A removable bar runs across a walking trainer between the patient's hands. At each end it meets an upright leg, and that corner needs a neat, closed fitting.

The leg is square aluminium tube, 25 mm outside with a 1.5 mm wall and edges rounded by 3 mm. It comes up through a clip, whose top face is the datum, and ends 32 mm above it. The bar is a 20 mm round aluminium tube, level, with its axis 18 mm above the datum. It passes through a 20.25 mm bore in the leg's near wall and bears in the leg itself, so pulls on the bar reach the leg directly. Your fitting keeps the two from coming apart and covers the cut ends. It rests on the clip when the bar is in place.

Hands slide over it; disinfectant wipes. Quantity: 300 a year.

The tubes carry the load between themselves, so the corner is a cap that is bonded on. It has a deep square socket crossed by a round bore, which would need a mould with a side core. At 300 a year, sintered PA12 does it without a tool. As sintered it is rough and porous, and would hold dirt; dyed black and vapour-smoothed, it stands up to wiping.

The socket is 25.6 mm square and 32 mm deep, open below. It takes all of the leg above the clip, with 0.3 mm a side for glue. Round it stand walls of 2.7 mm, and 3 mm closes the top, which makes the block 31 × 31 × 35 mm. Its lower face is flat and rests on the clip.

The bar enters through a 20.6 mm bore on one side only, 18 mm up, so the far side stays closed. Once the bar is through both cap and leg, neither can lift off, even before the glue has set. The upright and upper edges are rounded by 3 mm for the hands.

Sintering sets the fits, as it holds only about ±0.3 mm. With socket and bore just 0.2 mm larger than their tubes, some caps would not go on. Such a bore would also be 0.05 mm tighter than the leg's, so the bar would meet the cap first. Both are therefore 0.6 mm larger than their tubes. At the tightest the socket is then 25.3 mm and the bore 20.3 mm, which is still wider than the leg's. The glue is a thick epoxy, which fills the gaps and keeps dirt out of them.

CAD program (CadQuery, mm):

```python
"""Bar corner."""

import cadquery as cq

GRIP_TOP = 1180
BAR_CLIP_T = 12
BAR_Z = 1210
BAR_D = 20
BAR_LEG = 25
BAR_LEG_WALL = 1.5
BAR_LEG_SEAT = 32
BAR_CORNER = 31
BAR_CORNER_H = 35
BAR_CORNER_PLAY = 0.6  # over both tubes: sintering holds about 0.3 either way, and epoxy fills the gap

CLIP_TOP = GRIP_TOP + BAR_CLIP_T


def make_bar_corner():
    corner = (
        cq.Workplane("XY")
        .box(BAR_CORNER, BAR_CORNER, BAR_CORNER_H, centered=(True, True, False))
        .edges("|Z or >Z")
        .fillet(3)
    )
    leg = (
        cq.Workplane("XY")
        .rect(BAR_LEG + BAR_CORNER_PLAY, BAR_LEG + BAR_CORNER_PLAY)
        .extrude(BAR_LEG_SEAT)
        .edges("|Z")
        .fillet(2 * BAR_LEG_WALL)
    )
    bar = (
        cq.Workplane("XZ")
        .center(0, BAR_Z - CLIP_TOP)
        .circle((BAR_D + BAR_CORNER_PLAY) / 2)
        .extrude(BAR_CORNER / 2)
    )
    return corner.cut(leg).cut(bar)


result = make_bar_corner()
```
